- Job: a servo's pushrod swings the control flap on a drone's wing. This part passes the rod's force into the flap, 138 mm out from the hinge line's root.
- Datum: the hinge line; y toward the back of the wing, z forward.
- Flap at this station: two thin skins whose inner faces form a round nose of 5.8 mm radius about the hinge line. They taper to 2.7 mm apart at z -129. For the horn, the back skin has a slot 3.4 mm wide, from the nose to z -25.
- A 6 mm carbon tube runs along the hinge line.
- Pushrod: its ball takes an M2 screw, and its centre must lie 24 mm from the hinge line, toward the back, and at z 0.4, as the flap is set at 1 degree to the wing. The ball is 5 mm wide and sits against the part's face.
- Servo: 1.8 N m at most, on an arm of 24 mm, so 75 N along z, either way, with the flap at rest. The flap swings 35 degrees each way; there the rod's lever is 24 mm x cos 35 = 19.7 mm and its force 92 N, which is 75 N across the horn and 53 N along it.
- Outdoor use. 3,000 a year, for left and right wings.

The screw's hold decides the material: at up to 92 N the ball pries on its M2 thread, and 2 mm of aluminium 6061-T6 can be tapped directly for it.

A separate horn would need its own joint to the thin skins. I make horn and rib one flat plate. The rib fills the flap from its nose back to z -129, where the skins are 2.7 mm apart, so the force spreads along both of them. A 6.1 mm hole passes the tube.

The horn rises from a base that reaches back to z -22 and narrows to an eye of 3.5 mm radius, tapped M2. In its own plane it is bent hardest 11 mm below the eye, where it is about 12.3 mm deep: 75 N x 11 mm / 50 mm3 = 16 MPa. The ball sits 3.5 mm beside the plate's middle, which twists the neck by about 30 MPa at its narrowest. At full throw the 53 N along the horn pass 7.9 mm from the middle of the 12.3 mm section, and raise its 16 MPa to (75 N x 11 mm + 53 N x 7.9 mm) / 50 mm3 = 25 MPa. They also bend the neck flatwise: 53 N x 3.5 mm / 5.3 mm3 = 35 MPa. All are far below yield, even together.

A laser cuts the outline. Being flat and tapped through, the plate serves both wings. Bare aluminium would corrode outdoors where it touches the carbon tube, so I have the plate anodised 15 µm thick and sealed, once it is cut, deburred and tapped: the film then lines the hole too. It hangs in the bath by the rib's tail, so that the bare mark of the clamp stays clear of the tube. Half of the film grows outward, which takes 0.015 mm off the 6.1 mm hole, and the 6 mm tube still passes.

The part in CadQuery (millimetres):

```python
"""Elevon horn. Rib and horn in one, anodised against the carbon tube"""

import math
import cadquery as cq

TRAILING_EDGE = [(0, -40), (30, -27), (63, 5), (82, 26), (101, 44), (128, 56), (184, 60), (278, 67), (353, 78), (427, 95), (484, 120), (522, 147), (541, 171), (548, 183), (566, 205)]
ROOT_X = 129
HINGE_Z = 232
INCIDENCE = 1
THIN_SKIN = 0.7
BOND = 0.15
PLATE = 2
REACH = 200
ELEVON_NOSE = [(-5, 13.5), (2, 11.6), (12, 9.3), (25, 7.8), (42, 7.2), (420, 5.2)]  # x, radius
ELEVON_STATIONS = [-4, 2, 9, 17, 27, 40, 58, 82, 112, 145, 180, 215, 250, 282, 311, 337, 359, 378, 391, 401, 408, 414, 418, 422]
HORN_X = 138
HORN_BASE = 22
TUBE_D = 6
ARM = 24
BELLY = -1
BACK = 1


def curve(rows, column=1):
    """A smooth function through a column of a table, that never overshoots it and runs on straight."""
    xs, ys = [r[0] for r in rows], [r[column] for r in rows]
    rates = [(d - c) / (b - a) for a, b, c, d in zip(xs, xs[1:], ys, ys[1:])]
    slopes = [rates[0], *(2 * p * q / (p + q) if p * q > 0 else 0 for p, q in zip(rates, rates[1:])), rates[-1]]

    def at(x):
        if not xs[0] < x < xs[-1]:
            k = 0 if x <= xs[0] else -1
            return ys[k] + slopes[k] * (x - xs[k])
        k = sum(a <= x for a in xs) - 1
        h = xs[k + 1] - xs[k]
        t = (x - xs[k]) / h
        return (1 + 2 * t) * (1 - t) ** 2 * ys[k] + t * (1 - t) ** 2 * h * slopes[k] + t * t * (3 - 2 * t) * ys[k + 1] + t * t * (t - 1) * h * slopes[k + 1]
    return at


def larger(a, b, blend):
    """The larger of two values, with a fillet where they come within blend of each other."""
    return max(a, b) + max(blend - abs(a - b), 0) ** 3 / (6 * blend * blend)


def root(square):
    return math.copysign(math.sqrt(abs(square)), square)


def crossing(f, inside, outside):
    """Where f changes sign between two values."""
    for _ in range(40):
        middle = (inside + outside) / 2
        inside, outside = (middle, outside) if (f(middle) > 0) == (f(inside) > 0) else (inside, middle)
    return inside


class Skin:
    """A streamlined body, lofted through chordwise sections at stations along X. Each runs along Z from front(x) to back(x); section(x, z) gives its middle and its half thickness along Y."""

    def __init__(self, stations, section, front, back, points=32, steepest=10):
        self.stations, self.section, self.front, self.back, self.points, self.steepest = stations, section, front, back, points, steepest

    def spot(self, x, share, side):
        z = self.front(x) + (self.back(x) - self.front(x)) * (1 - math.cos(2.4 * share)) / (1 - math.cos(2.4))
        middle, half = self.section(x, z)
        return cq.Vector(x, middle + (math.copysign(half, side * share) if share else 0), z)

    def profile(self, x, side, depth):
        """One side of a section, depth under the surface, from the leading edge back."""
        points = []
        for share in (k / self.points for k in range(self.points + 1)):
            out = cq.Vector(side, 0, 0).cross(self.spot(x, min(share + 0.004, 1), side) - self.spot(x, share - 0.004, side)).normalized()
            sweep = (self.spot(x + 0.5, share, side) - self.spot(x - 0.5, share, side)).dot(out)
            points.append(self.spot(x, share, side) - out * (depth * math.hypot(1, min(abs(sweep), self.steepest))))
        points[-1] = self.spot(x, 1, side) - cq.Vector(0, side * depth * math.hypot(1, min(abs(sweep), self.steepest)), 0)  # the trailing edge is cut square
        for k in range(1, 6):  # the inside of a sharp nose fills up
            points[k] = cq.Vector(x, points[0].y + side * max(side * (points[k].y - points[0].y), 0.12 * k), min(points[k].z, points[k - 1].z - 0.03 * k))
        return points

    @staticmethod
    def spline(points, side, way):
        ends = [cq.Vector(0, side * abs(points[1].y - points[0].y), 0), points[-1] - points[-2]]
        return cq.Edge.makeSpline(points[::way], tangents=[end * way for end in ends[::way]], parameters=list(range(len(points))), scale=False)

    def solid(self, depth):
        """All that lies deeper than depth."""
        def kept_apart(x, side):
            points = self.profile(x, side, depth)
            middles = [self.section(x, p.z)[0] for p in points]
            return [cq.Vector(x, m + side * larger(side * (p.y - m), 0.2, 0.6), p.z) if k > self.points / 2 else p for k, (p, m) in enumerate(zip(points, middles))]
        pairs = [(kept_apart(x, BELLY), kept_apart(x, BACK)) for x in self.stations]
        return cq.Solid.makeLoft([cq.Wire.assembleEdges([self.spline(a, BELLY, -1), self.spline(b, BACK, 1), cq.Edge.makeLine(b[-1], a[-1])]) for a, b in pairs])


trailing_edge = curve(TRAILING_EDGE)
elevon_nose = curve(ELEVON_NOSE)


def elevon_back(x):
    return trailing_edge(x + ROOT_X) - HINGE_Z


def elevon_section(x, z):
    """A round nose about the hinge line, and flat flanks."""
    radius, edge = elevon_nose(x), THIN_SKIN + 0.1
    return 0, root(radius ** 2 - z ** 2) if z > 0 else radius + (edge - radius) * z / elevon_back(x)


ELEVON = Skin(ELEVON_STATIONS, elevon_section, elevon_nose, elevon_back)


def cut_at(solid, plane):
    """The section of a solid, as a face in that plane's coordinates."""
    sheet = cq.Face.makePlane(8 * REACH, 8 * REACH, plane.origin, plane.zDir)
    face = max(sheet.intersect(solid).Faces(), key=lambda f: f.Area())
    return plane.toLocalCoords(face)


def elevon_rib_blank(x, bore=TUBE_D):
    """From the nose to where the rib is 2.4 thick, inside skins and glue; sketched as y, z"""
    tail = crossing(lambda z: elevon_section(x + PLATE, z)[1] - THIN_SKIN - BOND - 1.2, -1, elevon_back(x + PLATE))
    return (
        cq.Sketch()
        .face(cut_at(ELEVON.solid(THIN_SKIN + BOND), cq.Plane.named("YZ", origin=(x + PLATE, 0, 0))))
        .push([(0, round(tail) + REACH / 2)])
        .rect(REACH, REACH, mode="i")
        .reset()
        .circle(bore / 2 + 0.05, mode="s")
    )


HORN_EYE = (ARM * math.cos(math.radians(INCIDENCE)), ARM * math.sin(math.radians(INCIDENCE)))

horn = (
    elevon_rib_blank(HORN_X)
    .polygon([(4, -HORN_BASE), (HORN_EYE[0] + 1.5, HORN_EYE[1] - 2.5), (HORN_EYE[0], HORN_EYE[1] + 2), (11, -2), (4, -3), (4, -HORN_BASE)])
    .push([HORN_EYE])
    .circle(3.5)
    .circle(1, mode="s")  # M2
    .reset()
    .clean()
)

result = cq.Workplane("XY", origin=(0, 0, -PLATE / 2)).placeSketch(horn).extrude(PLATE)
```
